A cargo door on a delivery drone closes against two small metal stops at its top corners and must not rattle there. Please design the pad between door and stop; we use 120 a year.

Each stop offers a flat lip, 62 mm long. Measured up from the lip's free lower edge, 12.5 mm are flat before its bend begins. With the door shut, the door's inner face is 1.45 mm from the lip and parallel to it. The door's own flat ends 8.9 mm above the lip's lower edge, where its rim bends away. Along the lip, it covers only the inner 37 mm.

The door is drawn home by the nose of a light hand bolt, so both pads together should push back with less than 10 N. The box needn't be watertight. Expect frost, damp and daily use.

The pad has to fill a 1.45 mm gap and still press lightly. I take soft closed-cell EPDM sponge 2 mm thick, so the shut door squeezes it by 0.55 mm, a little over a quarter. That leaves some spring if the door sits slightly off.

It is a strip 12 mm long and 9 mm wide, glued at the lip's inner end, where the door covers all of it. From the lip's lower edge, 9 mm reaches just to the end of the door's flat; anything wider would face the bend and do nothing. It also stays clear of the lip's own bend, so it glues down flat.

The door presses on 2 x 108 mm² in all. Such sponge gives some 14 to 40 kPa at this squeeze, so the pads push back with 3 to 9 N, within the bolt's limit. Were they as long as the lip, the door would press on 37 mm of each, 2 x 333 mm², and they would push back with 9 to 27 N.

Open-cell foam would press more lightly, but only while dry. It soaks up water, and in frost a wet pad sets hard: it no longer yields by 0.55 mm, and the push passes 10 N. Closed cells keep the water out.

The strip is laser-cut from sheet, with 1 mm corners, and held by adhesive. A worn one is peeled off and replaced.

The model, in CadQuery:

```python
"""Door seal. Soft closed-cell EPDM sponge at the inner end of each stop's lip. It keeps the door from rattling; the box is not watertight.

The origin is the middle of the face toward the door. x runs up the lip, whose lower edge is at x = -4.5; the face at z = 2 is glued to it.
"""

import cadquery as cq

SEAL_L = 12  # short, so that both pads together push back with less than 10 N
SEAL = (9, 2)

thickness = SEAL[1]

result = (
    cq.Workplane("XY")
    .rect(SEAL[0], SEAL_L)
    .extrude(thickness)
    .edges("|Z")
    .fillet(1)
)
```
